Five circuit boards that run a boat's drives and probes need a sealed, screw-lidded home on a shelf below deck. Yearly need: two.

Datum: centre of the box's underside; x starboard, y forward, mm.

- Shelf screws, 4.2 mm: (±123, ±100).
- Board screws, 2.2 mm:
  - Controller: (-94.1, -39.2), (-45.9, -40.4), (-94.1, -121.7), (-45.9, -115.4)
  - Probe controller: (-34.1, -71.7), (14.1, -73), (-29, -123.8), (-1.1, -123.8)
  - Drive board: (3, 8), (93, 8), (3, 68), (93, 68)
  - Regulator: (-90, 62), (-34, 98)
  - Amplifier: (48, -117), (82, -93)
- Boards and their parts are up to 20 mm high, with leads looping above.
- Forward wall: three M25 cable glands and one M16. Aft wall: two M16.
- Room: 275 x 300 x 150 high, not counting the glands.
- Salt damp, up to 60 °C.

Two boxes a year cannot pay for a mould, so the box is printed on its floor in ASA, which stands the heat. It measures 230 x 280 x 80 mm, with 4 mm walls and a 3 mm floor. Four ears bring it to 262 mm wide and keep the shelf screws outside the seal.

Sixteen bosses lift the boards 7 mm off the floor, which leaves room for their solder joints and keeps them out of any drips. The tallest parts then end about 30 mm up. The gland holes are centred at 56 mm, so even the M25 locknuts turn above the boards. Along the forward wall they stand 48 mm apart, for a spanner.

Six posts merge into the walls and take the lid's screws. Each ends in a collar 2 mm above the rim. The lid is screwed down onto the collars, so a 3 mm foam gasket is always squeezed to 2 mm, however hard someone tightens.

The model, in CadQuery:

```python
"""Control box."""

import cadquery as cq
from math import copysign, hypot

FOAM_GAP = 2
GLAND = 16
SPLIT_GLAND = 25
GLAND_PLAY = 0.5
BOX, BOX_WALL, BOX_FLOOR, BOX_R, BOSS_H = (230, 280, 80), 4, 3, 10, 7
BOX_EARS = [(x, y) for x in (-123, 123) for y in (-100, 100)]
BOX_SCREWS = [(x, y) for x in (-107, 107) for y in (-132, 0, 132)]
BOX_GLANDS, AFT_GLANDS, BOX_GLAND_Z = (-72, -24, 24, 72), [(72,), (-35, 25)], 56
BOX_GLAND_SIZES, AFT_GLAND_SIZES = (SPLIT_GLAND, SPLIT_GLAND, GLAND, SPLIT_GLAND), (SPLIT_GLAND, GLAND)
BOX_COLLAR = 8
REGULATOR_5V = (50, 97), [(-28, -18), (28, 18)], 0
MEGA = (-70, -76), [(-36.8, -24.1), (-35.6, 24.1), (45.7, -24.1), (39.4, 24.1)], -90
UNO = (-10, -92), [(-20.3, -24.1), (-19, 24.1), (31.8, -19), (31.8, 8.9)], -90
DRIVE_BOARD = (48, 38), [(x, y) for x in (-45, 45) for y in (-30, 30)], 0
REGULATOR_12V = (-62, 80), REGULATOR_5V[1], 0
PH_AMPLIFIER = (65, -105), [(-17, -12), (17, 12)], 0
EAR_T = 4


def rods(d, points, z, length):
    """Upright rods from height z; a negative length runs down."""
    return cq.Workplane("XY", origin=(0, 0, z)).pushPoints(points).circle(d / 2).extrude(length)


def rounded(w, l, r, height, centre=(0, 0)):
    return cq.Workplane("XY").center(*centre).rect(w, l).extrude(height).edges("|Z").fillet(r)


def at_post_root(edge):
    """Whether an upright edge is where a screw post meets the inside of the wall."""
    c = edge.Center()
    return (
        min(hypot(c.x - x, c.y - y) for x, y in BOX_SCREWS) < 7.01
        and min(BOX[0] / 2 - abs(c.x), BOX[1] / 2 - abs(c.y)) < BOX_WALL + 0.01
    )


def box_posts(height):
    return (
        rounded(*BOX[:2], BOX_R, height)
        .cut(rounded(BOX[0] - 2 * BOX_WALL, BOX[1] - 2 * BOX_WALL, BOX_R - BOX_WALL, height))
        .union(rods(14, BOX_SCREWS, 0, height))
        .edges("|Z")
        .filter(at_post_root)
        .fillet(3)
    )


def board_holes(board):
    centre, holes, turn = board
    place = cq.Location((*centre, 0), (0, 0, turn))
    return [(place * cq.Location((*hole, 0))).toTuple()[0][:2] for hole in holes]


def gland_seats(k):
    """Each gland's size, its place across, and its wall, fore (1) or aft (-1); k picks the aft wall's set, and this box takes 1."""
    return [(d, x, 1) for d, x in zip(BOX_GLAND_SIZES, BOX_GLANDS)] + [(AFT_GLAND_SIZES[k], x, -1) for x in AFT_GLANDS[k]]


boards = [MEGA, UNO, DRIVE_BOARD, REGULATOR_12V, PH_AMPLIFIER]
glands = gland_seats(1)

w, l, h = BOX
box = box_posts(h).union(rounded(w, l, BOX_R, BOX_FLOOR))
for x, y in BOX_EARS:
    box = box.union(rounded(26, 24, 4, EAR_T, (x - copysign(5, x), y)))

bosses = [point for board in boards for point in board_holes(board)]
box = (
    box.union(rods(6, bosses, BOX_FLOOR + BOSS_H, -BOSS_H))
    .cut(rods(1.8, bosses, BOX_FLOOR + BOSS_H, -(BOSS_H + 1)))
    .cut(rods(4.5, BOX_EARS, 0, EAR_T))
    .union(rods(BOX_COLLAR, BOX_SCREWS, h, FOAM_GAP))
    .cut(rods(3.4, BOX_SCREWS, h + FOAM_GAP, -15))
)

for d, x, wall in glands:
    box = box.cut(
        cq.Workplane("XZ", origin=(x, wall * l / 2, BOX_GLAND_Z))
        .circle((d + GLAND_PLAY) / 2)
        .extrude(wall * BOX_WALL)
    )

result = box
```
